Bottom plate of a radio-controlled camera car; it also keeps wet and grit out. Datum: car's centre, x across, y along, in mm.
- Everything stands on top; underside flush. M4 points:
- Axle housings, closed below: x ±9, ±23 at y ±261.5, ±358.5. A skid plate lies under the row at −358.5.
- Deck posts (±183,±36), (±156,±166); braces (±80.8,±219.6)
- Motor plate y 20.5, x −44, 26, 80, 128, 3 mm dowels at 16, 120; bearing block y −20.5, x ±12, dowel at 0; motor clamp (79.8,122.5), (117.8,122.5)
- Cranks (±48,±200); front servo x 39, 57 at y −84, −159; rear servo turned half round
- Rails x ±151.5, y 0, ±120; tail foot (±20,378)
- Trays (−107,165.5), (−127,2.5), (−107,−2.5), (−127,−165.5); fuse (−77,±14); clips (−49,−42), (−49,38), (0,45)
- Gear cover, 2.9 mm pan-head screws that may stand out below: (−48,−22), (132,−22), (132,6)
- Suspension arms sweep beyond x ±50 for y 264 to 356, both ends.
- 20 kg payload, 2.4 g bumps. 150 a year, light.

The screws set the thickness. An M4 countersunk head is 2.5 mm high, so 2 mm sheet can't hold it flush and I take 3 mm. 7075-T6 is strong enough to be thinned elsewhere, and at 150 a year laser cutting needs no tool.

A closed 3 mm plate is heavy, so the router pockets the underside to a 1 mm skin. Ribs 3 mm wide stay every 33 mm across, and a 3 mm rim stays round each hole and edge. One cross rib runs under the motor plate and one under the bearing block. The ground round the four deck posts at (±156, ±166) is left solid.

Under each axle housing, which is closed itself, a 62 x 82 mm window saves more. There the plate narrows to 84 mm, clear of the arms. The row of holes at the skid plate is plain, since the heads sit in that plate.

The motor plate's near dowel has a round hole and places it. The far one has a 4 x 3.2 mm slot, so the distance between the pins may vary.

CAD program (CadQuery, mm):

```python
"""Floor."""

import math
import cadquery as cq

AXLE_Y = 310  # half the wheelbase
DRIVE_Z = 127  # centre shafts and differentials
SHEET = 3  # floor, middle deck and bumper plates
DOWEL = (3, 8)
POCKET_SKIN, POCKET_RIM, POCKET_R = 1, 3, 4.2  # pockets in the plates' undersides
CLEAR = {3: 3.4, 4: 4.5, 5: 5.5, 6: 6.6}
SUNK_HEAD = 2.24  # ISO 10642 head, times the thread
FLOOR_SIDE = [(199, 20, 4), (164, 105, 20), (164, 172, 8), (148, 194, 8), (114, 220, 20), (42, 258, 12)]
FLOOR_NOSE, FLOOR_TAIL = 365, 386
POSTS = [(183, 36), (156, 166)]
FLOOR_WINDOW = (31, 41)  # half of each side, under the closed drum of an axle housing
FLOOR_RIB_PITCH, FLOOR_RIBS_Y = 33, [20.5, 122.5, 230]  # the floor is a closed pan with ribs below
FLOOR_LAND = [(146, 140), (170, 140), (170, 215), (122, 215)]  # left solid round each corner post
BRACE_RUN = 72
RAIL_X = 143
RAIL_SCREWS, RAIL_SCREW_X = [-120, 0, 120], 8.5
HOUSING_END = 52
HOUSING_WALL = 7
DIFF_SEAT = 17  # from the differential's middle to its bearings
HOUSING_SCREWS = [9, 23]  # along each end wall, from below and from above
MODULE = 1
MOTOR_TEETH, IDLER_TEETH, SPUR_TEETH = 17, 65, 52
TRAIN_SLOPE = -360 / SPUR_TEETH  # the line of centres falls by one tooth of the spur gear
MOTOR_RUN = MODULE * (SPUR_TEETH + 2 * IDLER_TEETH + MOTOR_TEETH) / 2
MOTOR_AT = (MOTOR_RUN * math.cos(math.radians(TRAIN_SLOPE)), DRIVE_Z + MOTOR_RUN * math.sin(math.radians(TRAIN_SLOPE)))
MOUNT_T = 7
MOUNT_SCREWS, BLOCK_SCREWS, MOUNT_DOWELS = [-44, 26, 80, 128], [-12, 12], [16, 120]
DOWEL_SLOT = (4, 3.2)  # in the floor: the motor plate's near dowel places it, and the far one only aims it
COVER_SCREWS = [(-48, -22), (132, -22), (132, 6)]
TAIL_CLAMP_Y = 122.5
TAIL_CLAMP_FOOT = 19
CRANK_AT = (48, 110)
SERVO_Y = 172
SERVO_CASE = (66, 30, 50)
SERVO_AXIS = 16.5
SERVO_HOLES = (75, 18)
STATIONS = [(199, 0, 0), (131, 185, 45), (-131, 185, 135), (-199, 0, 180), (-131, -185, 225), (131, -185, 315)]
BLOCK_SCREW_Y, BLOCK_SCREW_X = 12, -11
CAGE_FOOT_Y = -68
CAGE_FOOT_SCREW_X = 20
PACK, PACK_X, PACK_Y = (42, 140, 52), -117, 84
TRAY_WALL = 1.5
TRAY_EAR = (12, 2.5)
TRAY_EAR_X = 10
PAD_GAP = 4
TRAY_Y = PACK[1] / 2 + PAD_GAP + TRAY_WALL
FUSE_AT = (-77, 0)
FUSE_SCREW_Y = 14
CLIP_SCREW = 11
FLOOR_CLIPS = [(-60, -42, 0), (-60, 38, 0), (0, 56, -90)]  # the lead's place, and the way to the screw


def outline(points):
    """A closed outline through corners (x, y, radius)."""
    path = cq.Workplane("XY")
    for k, (x, y, radius) in enumerate(points):
        at = cq.Vector(x, y)
        back = (cq.Vector(*points[k - 1][:2]) - at).normalized()
        on = (cq.Vector(*points[(k + 1) % len(points)][:2]) - at).normalized()
        half = back.getAngle(on) / 2
        cut = radius / math.tan(half)
        start, end = at + back * cut, at + on * cut
        crest = at + (back + on).normalized() * (radius / math.sin(half) - radius)
        path = path.lineTo(start.x, start.y) if k else path.moveTo(start.x, start.y)
        path = path.threePointArc((crest.x, crest.y), (end.x, end.y))
    return path.close()


def mirror_x(points):
    return [*points, *[(-p[0], *p[1:]) for p in reversed(points) if p[0]]]


def mirror_y(points):
    return [*[(p[0], -p[1], *p[2:]) for p in reversed(points) if p[1]], *points]


def four(points):
    """Each point in all four quarters."""
    return [place for x, y in points for place in dict.fromkeys([(x, y), (-x, y), (-x, -y), (x, -y)])]


def polar(radius, angle, about=(0, 0)):
    return about[0] + radius * math.cos(math.radians(angle)), about[1] + radius * math.sin(math.radians(angle))


def axle_points(points):
    """Points of an axle's frame, as they lie at the front and at the rear."""
    return [(side * x, side * (y - AXLE_Y)) for side in (1, -1) for x, y in points]


def station_points(inward):
    """Two screws for each of the six blocks that carry the payload on the deck above, so far in from the block's outer face."""
    return [polar(across, angle + 90, polar(-inward, angle, (x, y))) for x, y, angle in STATIONS for across in (-BLOCK_SCREW_Y, BLOCK_SCREW_Y)]


WALL_SCREWS = {end: [(side * x, end * (HOUSING_END - HOUSING_WALL / 2)) for side in (-1, 1) for x in HOUSING_SCREWS] for end in (1, -1)}
CRANK_POINTS = mirror_x([CRANK_AT])
SERVO_POINTS = [(CRANK_AT[0] + side * SERVO_HOLES[1] / 2, SERVO_Y + SERVO_CASE[0] / 2 - SERVO_AXIS + end * SERVO_HOLES[0] / 2) for side in (-1, 1) for end in (-1, 1)]
MOUNT_Y = DIFF_SEAT + MOUNT_T / 2
MOUNT_POINTS = [(x, MOUNT_Y) for x in MOUNT_SCREWS] + [(x, -MOUNT_Y) for x in BLOCK_SCREWS] + [(MOTOR_AT[0] + side * TAIL_CLAMP_FOOT, TAIL_CLAMP_Y) for side in (1, -1)]
NEAR_DOWEL, FAR_DOWEL, BLOCK_DOWEL = [(x, MOUNT_Y) for x in MOUNT_DOWELS] + [(0, -MOUNT_Y)]
TRAY_EARS = [(side * TRAY_EAR_X, side * (TRAY_Y + TRAY_EAR[0] / 2)) for side in (1, -1)]
TRAY_POINTS = [(PACK_X + x, side * PACK_Y + y) for side in (1, -1) for x, y in TRAY_EARS]
FUSE_POINTS = [(FUSE_AT[0], FUSE_AT[1] + side * FUSE_SCREW_Y) for side in (1, -1)]
CLIP_POINTS = [polar(CLIP_SCREW, angle, (x, y)) for x, y, angle in FLOOR_CLIPS]
RAIL_POINTS = [(side * (RAIL_X + RAIL_SCREW_X), y) for side in (1, -1) for y in RAIL_SCREWS]
FOOT_POINTS = mirror_x([(CAGE_FOOT_SCREW_X, AXLE_Y - CAGE_FOOT_Y)])
NOSE_POINTS, TAIL_POINTS = axle_points(WALL_SCREWS[-1])[:4], axle_points(WALL_SCREWS[-1])[4:]
BRACE_HEAD, BRACE_ANGLE = station_points(-BLOCK_SCREW_X)[2], STATIONS[1][2] + 90  # the brace's upper end, held by one of those screws
BRACE_FOOT = polar(BRACE_RUN, BRACE_ANGLE, BRACE_HEAD)
FLOOR_SUNK = four([*POSTS, BRACE_FOOT]) + axle_points(WALL_SCREWS[1] + CRANK_POINTS + SERVO_POINTS) + TAIL_POINTS + MOUNT_POINTS + RAIL_POINTS + FOOT_POINTS + TRAY_POINTS + FUSE_POINTS + CLIP_POINTS
UNDERSIDE = cq.Plane(origin=(0, 0, 0), xDir=(-1, 0, 0), normal=(0, 0, -1))  # x is mirrored on it

side, (half_x, half_y) = mirror_y(FLOOR_SIDE), FLOOR_WINDOW
corners = mirror_x([(side[0][0], -FLOOR_NOSE, 4), *side, (side[0][0], FLOOR_TAIL, 4)])
ribs_y = sorted([*FLOOR_RIBS_Y, *[-y for y in FLOOR_RIBS_Y]])
holes = [(NOSE_POINTS, CLEAR[4]), (COVER_SCREWS, CLEAR[3]), ([NEAR_DOWEL, BLOCK_DOWEL], DOWEL[0])]

windows = (
    cq.Workplane("XY")
    .pushPoints([(0, AXLE_Y), (0, -AXLE_Y)])
    .rect(2 * half_x, 2 * half_y)
    .extrude(SHEET)
    .edges("|Z")
    .fillet(6)
)
floor = outline(corners).extrude(SHEET).cut(windows)
floor = (
    floor.copyWorkplane(cq.Workplane(UNDERSIDE))
    .pushPoints([(-x, y) for x, y in FLOOR_SUNK])
    .cskHole(CLEAR[4], SUNK_HEAD * 4, 90)
)
for points, d in holes:
    floor = floor.faces(">Z").workplane(origin=(0, 0, 0)).pushPoints(points).hole(d)
floor = floor.faces(">Z").workplane(origin=(0, 0, 0)).pushPoints([FAR_DOWEL]).slot2D(*DOWEL_SLOT).cutThruAll()

# room for the middles of the pockets: a rim's width and a corner radius from every edge and hole, and off the lands
margin = POCKET_RIM + POCKET_R
room = outline(corners).offset2D(-margin).extrude(-SHEET)
for points, d in [*holes, (FLOOR_SUNK, SUNK_HEAD * 4)]:
    room = room.pushPoints(points).hole(d + 2 * margin)
room = room.pushPoints([FAR_DOWEL]).slot2D(*[size + 2 * margin for size in DOWEL_SLOT]).cutBlind(-SHEET)
land = cq.Workplane("XY").polyline(FLOOR_LAND).close().offset2D(POCKET_R).extrude(-SHEET)
room = room.cut(land.mirror("YZ", union=True).mirror("XZ", union=True))

# the rectangles between ribs
inset = POCKET_RIM / 2 + POCKET_R
bays = cq.Workplane("XY")
for y0, y1 in zip(ribs_y, ribs_y[1:]):
    bays = (
        bays.pushPoints([(FLOOR_RIB_PITCH * k, (y0 + y1) / 2) for k in range(-6, 7)])
        .rect(FLOOR_RIB_PITCH - 2 * inset, y1 - y0 - 2 * inset)
        .extrude(-SHEET)
    )

# pockets in the underside
cores = [core for core in room.intersect(bays).faces(">Z").vals() if core.Area() > 20]
pockets = [
    cq.Solid.extrudeLinear(wire, [], cq.Vector(0, 0, SHEET - POCKET_SKIN))
    for core in cores
    for wire in core.outerWire().offset2D(POCKET_R)
]
result = cq.Workplane(obj=floor.val().cut(*pockets).clean())
```
